Four of these go into each underwater vehicle tail, 120 a year, each closing the output end of a rudder's strain-wave gear and carrying the output bearing. Along the rudder's axis, measured outward from the hull's axis, the fixed gear ring is 70 mm in diameter from 58 to 64 mm with twelve 3.4 mm holes on a 62 mm circle for M3 screws whose heads bear on this part, the 50 mm flexing cup turns out to 72, and a 30 × 37 × 4 mm bearing lies from 73.5 to 77.5 round a hub that ends at 79. The motor's case covers the ring up to 60.5, the whole unit slides lengthwise into a hull bore of 87 mm radius, and the screws' clamping must hold the ring against 25 N m, 50 N m at peak, in dry air.

The hull's bore sets the outline. A plain 74 mm cylinder out to 79 mm would have its rim at √(79² + 37²) = 87.2 mm from the hull's axis and would not go in. So the case steps down to 55 mm and then 42 mm. The 55 mm body also leaves 0.75 mm beside the M3 heads.

A skirt 2.5 mm deep centres the case on the gear ring. The 51.6 mm bore gives the cup 0.8 mm all round and leaves a 1.7 mm wall. That is enough, since the ring's torque goes to the motor's case and not through this wall. The flange only clamps: 50 N m on twelve screws at 31 mm radius is 134 N of friction each.

The bearing's seat has 0.02 mm for retaining compound and ends at a 35 mm lip.

6061-T6 is turned, so that skirt and bearing seat share one axis, then drilled and anodised.

The part in CadQuery (millimetres):

```python
"""Gear case."""

import cadquery as cq

PILOT_PLAY = 0.04
BOND_GAP = 0.02
FINE_EDGE = 0.3
CLEARANCE = {2.5: 2.9, 3: 3.4, 4: 4.5, 5: 5.5, 6: 6.6, 8: 9}
BEARINGS = {"6801": (12, 21, 5), "6706": (30, 37, 4), "6904": (20, 37, 9), "7204": (20, 47, 14)}
UNIT_D = 74
SPLINE_D = 70
SPLINE_S = (58, 64)
CUP_D = 50
CUP_S = 72
SPLINE_HOLES = (12, 31)  # count, radius
HUB_S = (67, 79)
HUB_BEARING_S = 73.5
GEAR_FLANGE_S, GEAR_BODY, GEAR_NOSE_D, GEAR_LIP_D, SKIRT = 68.5, (55, 75.5), 42, 35, 2.5


def disc(d, z0, z1):
    return cq.Workplane("XY", origin=(0, 0, z0)).circle(d / 2).extrude(z1 - z0)


def break_rims(part, size, *rims):
    """Chamfers the circular edges about z that are given as (diameter, z)."""
    return (
        part.edges("%CIRCLE")
        .filter(lambda e: any(abs(2 * e.radius() - d) < 0.15 and abs(e.Center().z - z) < 1e-3 for d, z in rims))
        .chamfer(size)
    )


_, seat, width = BEARINGS["6706"]
skirt = SPLINE_S[1] - SKIRT
case = (
    disc(UNIT_D, skirt, GEAR_FLANGE_S)
    .union(disc(GEAR_BODY[0], GEAR_FLANGE_S, GEAR_BODY[1]))
    .union(disc(GEAR_NOSE_D, GEAR_BODY[1], HUB_S[1]))
    .cut(disc(SPLINE_D + PILOT_PLAY, skirt, SPLINE_S[1]))
    .cut(disc(CUP_D + 1.6, SPLINE_S[1], CUP_S + 0.8))
    .cut(disc(seat + BOND_GAP, CUP_S, HUB_BEARING_S + width))
    .cut(disc(GEAR_LIP_D, CUP_S, HUB_S[1]))
)
case = break_rims(
    case,
    FINE_EDGE,
    (UNIT_D, skirt),
    (UNIT_D, GEAR_FLANGE_S),
    GEAR_BODY,
    (GEAR_NOSE_D, HUB_S[1]),
    (SPLINE_D, skirt),
    (seat, CUP_S + 0.8),
)
count, radius = SPLINE_HOLES
holes = (
    cq.Workplane("XY", origin=(0, 0, SPLINE_S[1]))
    .polarArray(radius, 0, 360, count)
    .circle(CLEARANCE[3] / 2)
    .extrude(GEAR_FLANGE_S - SPLINE_S[1])
)

result = case.cut(holes)
```
